A flat steel panel, 3 mm thick, carries one side of a sprayer's tank. Its rear edge is free and upright, and could buckle. Design the stiffener for that edge.

- The edge runs from the panel's top corner straight down for 285 mm.
- At the lower corner the panel's outline turns forward and down, at 38 degrees to the horizontal. Another 3 mm stiffener follows that slope, and the two must not overlap.
- Only the panel's outer face is free. The tyre's inner wall is 117 mm away from it.
- The panel carries 1,200 N downward, jolts included.
- It is welded in place and lives in mud and spray.
- Twenty are needed each year.

What the edge lacks is stiffness out of its own plane. A strip standing on edge gives that with the least steel, so I laser cut one from 3 mm S235, 20 mm wide, and weld it along the panel's outer face.

Standing outward, its second moment is 3 × 20³ / 12 = 2,000 mm⁴. A 20 mm band of the panel itself has only 45. The rib sticks out 20 mm, far from the tyre.

It is 280 mm long. It starts level with the panel's top and stops 5 mm short of the lower corner, which leaves room for the sloping stiffener and the weld between them. The corners have a 1 mm radius.

CAD program (CadQuery, mm):

```python
"""Rear rib."""

import cadquery as cq

SIDE_T = 3
SIDE_KNEE_Z = 490
RIB_W = 20
FLOOR_Z = 775

REAR_RIB_L = FLOOR_Z - SIDE_KNEE_Z - 5


def plate(length, width, thickness, corner=3):
    """Flat plate about the origin, on z = 0."""
    return (
        cq.Workplane("XY")
        .rect(length, width)
        .extrude(thickness)
        .edges("|Z")
        .fillet(corner)
    )


def make_rear_rib():
    return plate(REAR_RIB_L, RIB_W, SIDE_T, corner=1)


result = make_rear_rib()
```
